- Driven lower arm of a light linkage robot. It swings in an upright plane; distances are from the drive axis.
- Drive: a servo horn on the front face, with tapped M3 holes 20 mm either side of the axis. Its centre screw's head, 5.6 mm across, stands 2.4 mm proud.
- Elbow at 300 mm: an M3 pin drawn to 500 N. A collar on the rear has a spigot 5.9 mm across that reaches 9 mm in from the rear face.
- Behind the axis, counterweight plates lie on both side faces, 10 mm apart, with M3 screws at 61, 93 and 109 mm.
- Drive torque up to 1.5 N m. A hard stop puts 130 N on the underside at 164 mm. At the top of the swing, another puts 230 N on the underside of the tail, about 52 mm behind the axis.
- Every gram loads the servo. One needed.

The hard stops govern. Taken as a beam between axis and elbow, the arm sees 130 × 164 × 136/300 = 9.7 N m. A 10 × 10 × 1 mm tube has a modulus of 98 mm³, so that is about 100 MPa. The stop on the tail bends the bar harder, by 230 × 52 = 12 N m at the axis, where a 6 mm hole leaves a modulus of 91 mm³: about 130 MPa. 6063-T6 yields at 170 MPa or more, so the tube bears both, at some 40 g for the whole bar.

The tube runs from 115 mm behind the axis to 306 mm in front. All holes go through the side walls at mid-height, where bending stresses them least. At the axis a 6 mm hole takes the horn screw's head inside the tube and lets a driver through.

At the elbow only the rear wall is opened to 6 mm. The collar's spigot passes it and bears on the inside of the front wall, which has a 3.1 mm hole, so the pin's 500 N can't squeeze the tube flat. For one piece, sawing and a drill jig are enough.

The part in OpenSCAD (millimetres):

```openscad
// Right bar.

$fn = 96;

M3_CLEAR = 3.2;
M3_CLOSE = 3.1;
TUBE = 10;
WALL = 1;
LINK = 300;
BAR_END = 6;
TAIL = 115;
COLLAR_HOLE = 6;
HORN_RADIUS = 20;
HORN_PILOT = 6;
TAIL_SCREWS = [61, 93, 109];
HORN_SCREWS = [-HORN_RADIUS, HORN_RADIUS];
HUB_SCREWS = concat(HORN_SCREWS, -TAIL_SCREWS);
eps = 0.01;

// Square tube along X, with M3 holes across it. sized: [place, diameter] across; one_wall holes open the back wall only.
module drilled_tube(start, end, across = [], sized = [], one_wall = []) {
    difference() {
        translate([start, 0, 0])
            rotate([90, 0, 90])
                linear_extrude(end - start)
                    difference() {
                        square(TUBE, center = true);
                        square(TUBE - 2 * WALL, center = true);
                    }
        for (hole = concat([for (x = across) [x, M3_CLEAR]], sized))
            translate([hole[0], 0, 0])
                rotate([90, 0, 0])
                    cylinder(h = TUBE + 2 * eps, d = hole[1], center = true);
        for (hole = one_wall)
            translate([hole[0], 0, 0])
                rotate([-90, 0, 0])
                    cylinder(h = TUBE / 2 + eps, d = hole[1]);
    }
}

drilled_tube(
    start = -TAIL,
    end = LINK + BAR_END,
    across = HUB_SCREWS,
    sized = [[0, HORN_PILOT], [LINK, M3_CLOSE]],
    one_wall = [[LINK, COLLAR_HOLE]]
);
```
